This moving plate carries a 33 kg robot arm with 12 kg of payload along a 200 mm slide; the arm tips it with 270 N m at rest and about 430 N m when accelerating. From the arm's axis, x forward: the arm's foot is 203 mm across and needs four M10 threads at 45° on a 180 mm circle. Four rail blocks lie below at x = -123 and -45, y = ±100, each with M5 threads 6 mm deep in a 36 x 32 mm pattern; the drive nut's bracket has M5 threads at x = -39, y = ±18. An air fitting needs two M5 threads 34 mm apart around (146, 108), and a cable-chain plate two at x = -70 and -30, y = 139. When drawn in, the plate should cover the deck beneath, which is 290 mm wide and ends at x = 202. Build 50 a year.

Two needs meet here: a flat, stiff seat for the arm and low moving mass. Precision 6061 plate, 25 mm thick, gives both with little milling.

Each M10 screw gets 21 mm of thread, about twice its diameter, which suits aluminium. The arm can reach out to any side. At worst it tips along a diagonal of the four screws, and at 430 N m one screw then pulls about 430 / 0.18 = 2.4 kN, far less than an M10 screw is tightened to.

Some rail-block and nut screws lie under the arm's foot. All of them are counterbored 5 mm, so their heads end flush. That leaves 20 mm of grip, and an M5 x 25 screw enters the 6 mm block thread by 5 mm without bottoming.

The main part is 300 mm wide. Ahead of x = 116 only a cover and the air fitting's seat are needed, so the plate thins to a 15 mm tongue, also 300 mm wide. It ends at x = 206, 4 mm past the deck, and reaches 5 mm past it on each side. A 266 mm tongue would save 0.12 kg, but along each side of it a 12 mm strip of the deck would stay bare. At 290 mm the step between tongue and main part would be only 5 mm, too short for corner radii of 4 and 12 mm.

The program below draws the plate with these holes, all from above:

- four M10 threads right through, at x = ±63.6, y = ±63.6
- sixteen 5.5 mm holes for the rail blocks, at x = -141, -105, -63 and -27, y = ±84 and ±116, and two for the nut's bracket, at x = -39, y = ±18, all with counterbores 10 mm across and 5 mm deep
- two M5 threads through the tongue for the air fitting, at x = 129 and 163, y = 108
- two M5 threads 11 mm deep for the cable-chain plate, at x = -70 and -30, y = 139

The model, in OpenSCAD:

```openscad
// Slide plate. The origin is on the arm's axis, at the plate's underside.

$fn = 96;

TABLE_BACK = -150;
TABLE_FRONT = 116;
TABLE_HALF = 150;
TABLE_T = 25;
TONGUE_TIP = 206;
TONGUE_T = 15;
CORNER_R = 4;
DRILL_POINT = 0.3;  // of the diameter, at 118 degrees
eps = 0.01;

// A hole down from the origin, with a wider mouth; depth is that of the full diameter.
module drill(d, depth, mouth, mouth_depth) {
    rotate_extrude()
        polygon([
            [0, eps],
            [mouth / 2, eps],
            [mouth / 2, -mouth_depth],
            [d / 2, -mouth_depth],
            [d / 2, -depth],
            [0, -depth - DRILL_POINT * d]
        ]);
}

// the tongue keeps the full width, to cover the deck
module table_outline() {
    offset(r = CORNER_R) offset(delta = -CORNER_R)
        translate([TABLE_BACK, -TABLE_HALF])
            square([TONGUE_TIP - TABLE_BACK, 2 * TABLE_HALF]);
}

module holes() {
    // the arm's foot
    for (x = [-63.64, 63.64], y = [-63.64, 63.64])
        translate([x, y, TABLE_T])
            drill(d = 8.5, depth = TABLE_T + 6, mouth = 10, mouth_depth = TABLE_T + 3);

    // the rail blocks
    for (x = [-141, -105, -63, -27], y = [-116, -84, 84, 116])
        translate([x, y, TABLE_T])
            drill(d = 5.5, depth = TABLE_T + 0.5, mouth = 10, mouth_depth = 5);

    // the drive nut's bracket
    for (y = [-18, 18])
        translate([-39, y, TABLE_T])
            drill(d = 5.5, depth = TABLE_T + 0.5, mouth = 10, mouth_depth = 5);

    // the air fitting
    for (x = [129, 163])
        translate([x, 108, TONGUE_T])
            drill(d = 4.2, depth = TONGUE_T + 3.2, mouth = 5, mouth_depth = TONGUE_T + 1.6);

    // the cable-chain plate
    for (x = [-70, -30])
        translate([x, 139, TABLE_T])
            drill(d = 4.2, depth = 12.6, mouth = 5, mouth_depth = 11);
}

module slide_plate() {
    difference() {
        linear_extrude(TABLE_T) table_outline();
        translate([TABLE_FRONT, -TABLE_HALF - eps, TONGUE_T])
            cube([TONGUE_TIP - TABLE_FRONT + eps, 2 * (TABLE_HALF + eps), TABLE_T - TONGUE_T + eps]);
        holes();
    }
}

slide_plate();
```
